The cutting head of a robotic mower moves up and down through a round hole in the floor of its electronics housing. Something flexible must close the gap against water and clippings.

- z = 0 is the top of the hole's rim, a ring 98 mm inside and 104 mm outside. A flat plate is screwed down 1.5 mm above it.
- The head is a round cup, 63 mm across. Its bottom edge travels from z -52 to z -22, and it doesn't turn.
- The head sinks by its own weight of 7 N, so the seal may hold it back with 4 N at most in the lowest position.
- Nothing may rub on the 98 mm bore.
- Splash water, sun from below, grass sap, frost. The height is changed a few times a month.
- Yearly need: 30,000.

With 7 N to work with, softness decides. I choose EPDM for weather, at 45 Shore A, and thin folds.

Five flanks run between inside radii of 33 and 45 mm. They measure 2.6 mm radially, but lie so flat that the rubber is only 0.9 mm thick. Outside they reach 47.6 mm, which leaves 1.4 mm to the bore as moulded, and still over 0.5 mm when the folds are pushed flat. I mould the piece at mid travel, with folds 28 mm high, so it gives 15 mm each way instead of 30 mm one way. I expect a pull of about 3 N at the lowest position, to be tested.

Below, a cuff 8 mm high and 2 mm thick fits the cup and takes a tie. Above, a thin flange lies on the rim and ends in a bead 2 mm high, which the plate squeezes to 1.5 mm. The folds are stripped off the mould's core, which this soft rubber allows.

The model, in build123d:

```python
"""Bellows, drawn at mid travel; the top of the hole's rim, the brief's z = 0, is at z = 100 here. EPDM of 45 Shore A, 50 at most: the folds resist with about 3 N at the lowest cut, against the head's weight of 7 N; the flange has a sealing bead."""

from build123d import *

CUT_Z = 35
WALL = 3
CHIMNEY_R = 49
CHIMNEY_Z = 100
BELLOWS_T = 2
FOLD_R, FOLD_WALL, CUFF_T = (33, 45), 2.6, 2  # FOLD_WALL counts radially: the flanks are 0.9 thick
CUP_R = 31.5
CUP_Z = 28


def bellows_profile():
    """The inside of the cuff and of the folds' five flanks."""
    cuff = CUT_Z + CUP_Z + 1
    step = (CHIMNEY_Z - cuff - 8) / 5
    folds = [(FOLD_R[k % 2], cuff + 8 + k * step + land) for k in range(1, 5) for land in (-0.5, 0.5)]
    return [(CUP_R, cuff), (CUP_R, cuff + 8), *folds, (FOLD_R[1], CHIMNEY_Z)]


inside, rim, top = bellows_profile(), CHIMNEY_R + WALL, CHIMNEY_Z + BELLOWS_T
cuff = [(r + CUFF_T, z) for r, z in inside[:2]]
flange = [(rim, CHIMNEY_Z), (rim - 0.6, top), (rim - 1.8, top), (rim - 2.4, top - 0.8), (FOLD_R[1], top - 0.8)]
with BuildPart() as bellows:
    with BuildSketch(Plane.XZ):
        Polygon(*cuff, *((r + FOLD_WALL, z) for r, z in inside[2:]), *flange, *reversed(inside), align=None)
    revolve(axis=Axis.Z)

result = bellows.part
```
